This part closes the belt chamber at the back of a robot's elbow and also holds a guide tube for the torch cable. From the roll axis, with u toward the motor, the chamber's flat rim reaches 68.5 mm round the axis, then runs 98 mm wide out to u = 165; its M4 threads are at 61 mm radius at ±75° and ±145°, and at (102, ±43) and (155, ±33). The tube has a 50 mm spigot on the axis and four M4 threads on a 61 mm circle at 45°. It reaches 196 mm forward and carries about 1 kg of cable and liner. On its way it passes through a pulley and shaft that turn at 2,500 rpm, with 1 mm of air all round up to 37 mm from the rim and 2 mm from there to the shaft's end at 153 mm. Spatter and dust fall on the outside; 400 a year.

The tube decides the thickness. It is held at one end only, and a tilt of 2 / 153 rad, about 0.75°, would bring it onto the end of the turning shaft. So the cover is 3 mm sheet rather than the thinner gauge a dust cover would need, and it is screwed down at eight places round the rim.

The 50.4 mm hole centres the tube's spigot with 0.2 mm a side, and four 4.5 mm holes round it take the screws into the tube's flange.

The outline follows the rim 1 to 1.5 mm inside its edge: 67 mm radius round the axis, then 96 mm wide out to u = 164. An as-cast edge that is a little off then doesn't leave sheet overhanging. Where the round part meets a straight side, near (47, ±48), a 3 mm fillet runs tangent to arc and side, from (45.9, ±48.8) to (47.9, ±48). Set out on plain 45° corners, the 67 mm arc would run 5.9 mm past the start of a 12 mm fillet, and leave a slit under 0.3 mm wide beside a needle-sharp point, which a laser can't cut cleanly. A tangent 12 mm fillet could be cut, but would come within 0.5 mm of the rim's corner; the 3 mm one stays 1 mm inside it.

Everything is flat, so one laser cut from DC01 makes it. It is tumbled and powder-coated against rust.

The model, in FreeCAD:

```python
"""Belt cover."""

import math
import FreeCAD as App
import Part
from FreeCAD import Vector

CLEAR = {3: 3.4, 4: 4.5, 5: 5.5, 6: 6.6, 8: 9, 10: 11, 12: 13.5}


def polar(r, angle):
    return r * math.cos(math.radians(angle)), r * math.sin(math.radians(angle))


def ring(d, count, start=0):
    return [polar(d / 2, start + 360 * k / count) for k in range(count)]


J4_CENTRES = 124
BELT_COVER_SCREWS = [polar(61, a) for a in (75, 145, -145, -75)] + [(J4_CENTRES + u, side * v) for u, v in ((-22, 43), (31, 33)) for side in (1, -1)]
BELT_COVER_T = 3
GUIDE_D = 50
GUIDE_SCREWS = ring(61, 4, 45)


def lobe_outline(half, reach, radius):
    """The belt chamber: round the roll axis and out to the motor."""
    fillet, corner = 3, half - 22
    turn = math.acos((half + fillet) / (radius + fillet))  # the last arc turns so far, and ends tangent to the fillet
    neck = (radius + fillet) * math.sin(turn)
    bulge = corner * (1 - math.sqrt(0.5))
    lower = [
        Vector(radius * math.sin(turn), -radius * math.cos(turn), 0),
        Vector(neck - fillet * math.sin(turn / 2), -half - fillet + fillet * math.cos(turn / 2), 0),
        Vector(neck, -half, 0),
        Vector(reach - corner, -half, 0),
        Vector(reach - bulge, -half + bulge, 0),
        Vector(reach, -half + corner, 0),
    ]
    upper = [Vector(p.x, -p.y, 0) for p in lower]
    curves = [
        Part.Arc(upper[0], Vector(-radius, 0, 0), lower[0]),
        Part.Arc(lower[0], lower[1], lower[2]),
        Part.LineSegment(lower[2], lower[3]),
        Part.Arc(lower[3], lower[4], lower[5]),
        Part.LineSegment(lower[5], upper[5]),
        Part.Arc(upper[5], upper[4], upper[3]),
        Part.LineSegment(upper[3], upper[2]),
        Part.Arc(upper[2], upper[1], upper[0]),
    ]
    return Part.Wire([c.toShape() for c in curves])


thickness = BELT_COVER_T
rounds = [(CLEAR[4], BELT_COVER_SCREWS + GUIDE_SCREWS), (GUIDE_D + 0.4, [(0, 0)])]

cover = Part.Face(lobe_outline(48, J4_CENTRES + 40, 67)).extrude(Vector(0, 0, thickness))
holes = [Part.makeCylinder(d / 2, thickness + 2, Vector(x, y, -1)) for d, points in rounds for x, y in points]

result = cover.cut(holes)
Part.show(result)
```
